Rotor vibration must not reach a camera gimbal that hangs under a quadcopter. Four of these isolators carry it between two plates.

- The plates' facing sides are 9.7 mm apart. Each has a 9 mm hole in a floor 1.1 mm thick, with a recess at least 12.4 mm wide behind it.
- The isolator must go in by hand and stay without a fastener.
- Gimbal and camera weigh 0.24 kg, so each isolator carries 0.6 N in tension.
- Vibration starts at about 100 Hz; the suspension should bounce well below half of that.
- In two of the four places a pin with a 4 mm barb passes through the middle, and a 6.2 mm hub must stick in the lower end.
- Outdoor use, 80,000 a year.

A soft spring that fits itself into two holes suggests a hollow rubber ball with a neck and lip at each end. Silicone suits outdoor use and is moulded between two halves round a core. The finished ball is blown off the core through its open neck.

The ball is 14.6 mm across with a 1.3 mm wall. It should stretch about 0.25 mm under 0.6 N, which gives √(9810 / 0.25) / 2π = 32 Hz. That stretch is an estimate to be tested.

The necks are 9 mm across and 1.1 mm long, to fill the plates' holes. The lips are 12.2 mm, so each overlaps its floor by 1.6 mm all round. The hollow neck lets them fold, and they are pulled through by hand. A chamfer only eases their edge: its small end, at 11.2 mm, is still wider than the 9 mm hole.

The 6 mm bore passes the barb freely and grips the 6.2 mm hub. Both ends are alike, so the ball can't go in upside down.

CAD program (CadQuery, mm):

```python
"""Damping ball."""

from math import sqrt
import cadquery as cq

# The first four values are heights in the gimbal, and cancel out of BALL_H
EAR_TOP = 27.2
AXIS_Z = EAR_TOP
HEADROOM = 2.5
YAW_Z = AXIS_Z + 46.2 + HEADROOM
TOP_Z = YAW_Z + 15.8
CUP_H = 7.1
BALL_D = 14.6
BALL_WALL, BALL_BORE, LIP_D, LIP_T, SEAT_D, SEAT_T = 1.3, 6, 12.2, 1, 9, 1.1
YAW_BOARD_T = 1
PLATE_TOP = YAW_Z - YAW_BOARD_T
BALL_H = TOP_Z - CUP_H - PLATE_TOP

half, neck = BALL_H / 2, BALL_H / 2 + SEAT_T
outer, inner = BALL_D / 2, BALL_D / 2 - BALL_WALL
shoulder = half - BALL_WALL
skin, hollow = (sqrt(outer**2 - half**2), half), (sqrt(inner**2 - shoulder**2), shoulder)

upper = [
    skin,
    (SEAT_D / 2, half),
    (SEAT_D / 2, neck),
    (LIP_D / 2, neck),
    (LIP_D / 2, neck + LIP_T / 2),
    (LIP_D / 2 - LIP_T / 2, neck + LIP_T),
    (BALL_BORE / 2, neck + LIP_T),
    (BALL_BORE / 2, shoulder),
    hollow,
]
lower = [(x, -z) for x, z in reversed(upper)]

result = (
    cq.Workplane("XZ")
    .polyline(upper)
    .threePointArc((inner, 0), lower[0])
    .polyline(lower)
    .threePointArc((outer, 0), skin)
    .close()
    .revolve(360, (0, 0), (0, 1))
)
```
